Design the second gear in a servo's train: a wheel and pinion in one, spinning on a fixed 1.0 mm steel pin. Heights are from its underside.

Input: a 9-tooth pinion of module 0.2, shift +0.35, 2.32 mm over its tips, at 5.7 mm centres, present from -0.2 to 2.0. The ratio is 5.33.
Output: a 39-tooth wheel of module 0.25, shift -0.35, at 6.0 mm centres, with its face at 1.2 to 2.3. The ratio is 4.33. Both have 20 degree teeth.

It rests on a 2.2 mm boss at -0.05, and the next gear on the pin starts at 2.7. The well round it is 10.2 mm across.

At stall it takes 1 N at the wheel and gives 4 N at the pinion. It turns at up to 4,900 rpm, greased, in rooms and damp garages. We build 200,000 servos a year, with one in each.

The ratios give 48 teeth on the wheel and nine on the pinion. Both are one nylon moulding, since nylon fills such small teeth.

Damp is the problem. Nylon may grow some 1.6%, and a full-size wheel has a root radius of 4.51 mm: 4.51 x 1.016 + 1.16 = 5.74, more than the 5.7 mm centres. The wheel is therefore moulded 1% small, 9.72 mm over the tips, and grows into mesh in room air. Pinion and bore stay at full size.

The wheel is 0.8 mm thick for its 1 N. The bore is 1.04 mm, for a free fit on the pin. Total height is 2.65 mm, which leaves 0.05 under the next gear. The top 0.15 mm is a plain collar, smaller than the tooth roots, so no teeth rub on that gear.

Three gates lie in 0.3 mm sinks in the underside, outside the boss, where a torn stub touches nothing.

CAD program (CadQuery, mm):

```python
"""Gear A."""

from math import acos, cos, pi, radians, sin, tan
import cadquery as cq

LEAD_IN = 0.2
WELL_Z = 15.8
STAGES = ((0.2, 9, 48), (0.25, 9, 39), (0.3, 9, 31), (0.4, 7, 23))
PROFILES = ((0.35, 0.95, 0.9), (0.35, 0.96, 0.85), (0.4, 0.93, 0.85), (0.35, 0.92, 0.8))
PINION_CLEARANCE, WHEEL_CLEARANCE, ROOT_ROUND = 0.25, 0.15, 0.45  # at the roots, in modules
PRESSURE_ANGLE, BACKLASH = 20, 0.04  # half of it off each gear
NYLON_SWELL = 0.01  # gear A's wheel is moulded that share small: it grows into mesh in room air, and stays free in damp air
FACES = (0.8, 1.1, 2.3, 4.0)
COLLAR_H = 0.15
WHEEL_GAPS, END_PLAY = (0.3, 0.4, 0.4, 0.3), 0.05  # under each wheel, and at each thrust face
RUN_PLAY, BORE_CHAMFER = 0.04, 0.1  # the bores' core pins are ground to suit the first shots, within 0.01
GATE_R, GATES, GATE_SINK_D, GATE_SINK = 2.4, 3, 1.3, 0.3  # the gates' stubs lie sunk, off the thrust faces
PIN_D = 1.0
A_Z = WELL_Z + WHEEL_GAPS[0]
B_Z = A_Z + FACES[0] + WHEEL_GAPS[1]
C_Z = B_Z + FACES[1] + WHEEL_GAPS[2]


def polar(radius, angle):
    """The point at that radius and angle (radians)."""
    return radius * cos(angle), radius * sin(angle)


def pinion_radii(stage):
    """Root and tip radius of a stage's pinion."""
    (module, teeth, _), (shift, addendum, mate) = STAGES[stage], PROFILES[stage]
    return module * (teeth / 2 + shift - mate - PINION_CLEARANCE), module * (teeth / 2 + shift + addendum)


def wheel_radii(stage):
    """Root and tip radius of a stage's wheel."""
    (module, _, teeth), (shift, mate, addendum) = STAGES[stage], PROFILES[stage]
    return module * (teeth / 2 - shift - mate - WHEEL_CLEARANCE), module * (teeth / 2 - shift + addendum)


def toothed(module, teeth, shift, root, tip, first):
    """An involute gear's outline with round roots; its first tooth points at that angle."""
    alpha = radians(PRESSURE_ANGLE)
    base = module * teeth / 2 * cos(alpha)
    foot = max(base, root + ROOT_ROUND * module)

    def half_tooth(radius):
        roll = acos(base / radius)
        return (pi / 2 + 2 * shift * tan(alpha) - BACKLASH / 2 / module) / teeth + tan(alpha) - alpha - tan(roll) + roll

    flank = [(r, half_tooth(r)) for r in (foot, 0.6 * foot + 0.4 * tip, tip)]
    step = 2 * pi / teeth
    outline = cq.Workplane("XY").moveTo(*polar(foot, radians(first) - half_tooth(foot)))
    for k in range(teeth):
        at = radians(first) + k * step
        rising = [polar(r, at - half) for r, half in flank]
        falling = [polar(r, at + half) for r, half in reversed(flank)]
        outline = (
            outline.threePointArc(rising[1], rising[2])
            .lineTo(*falling[0])
            .threePointArc(falling[1], falling[2])
            .threePointArc(polar(root, at + step / 2), polar(foot, at + step - half_tooth(foot)))
        )
    return outline.close()


def pinion_outline(stage):
    """A pinion, with a tooth toward its wheel."""
    module, teeth, _ = STAGES[stage]
    return toothed(module, teeth, PROFILES[stage][0], *pinion_radii(stage), 180 if stage == 2 else 0)


def wheel_outline(stage):
    """A wheel, with a gap toward its pinion."""
    module, _, teeth = STAGES[stage]
    return toothed(module, teeth, -PROFILES[stage][0], *wheel_radii(stage), (0 if stage == 2 else 180) + 180 / teeth)


def gate_sink():
    """The dimple in a gear's underside that hides a torn gate's stub."""
    return cq.Solid.makeCone(GATE_SINK_D / 2, GATE_SINK_D / 2 - LEAD_IN, GATE_SINK)


stage = 0
height = C_Z - A_Z - END_PLAY
shaft_d = PIN_D
collar_h = COLLAR_H
swell = NYLON_SWELL

wheel = cq.Workplane("XY").add(wheel_outline(stage).val().scale(1 - swell)).toPending().extrude(FACES[stage])
pinion = pinion_outline(stage + 1).extrude(height - collar_h)
collar = cq.Workplane("XY").circle(pinion_radii(stage + 1)[0] - BORE_CHAMFER / 2).extrude(height)
sinks = cq.Workplane("XY").polarArray(GATE_R, 0, 360, GATES).eachpoint(lambda loc: gate_sink().moved(loc))

result = (
    wheel.union(pinion)
    .union(collar)
    .faces("<Z")
    .workplane(origin=(0, 0, 0))
    .cskHole(shaft_d + RUN_PLAY, shaft_d + RUN_PLAY + 2 * BORE_CHAMFER, 90)
    .cut(sinks)
)
```
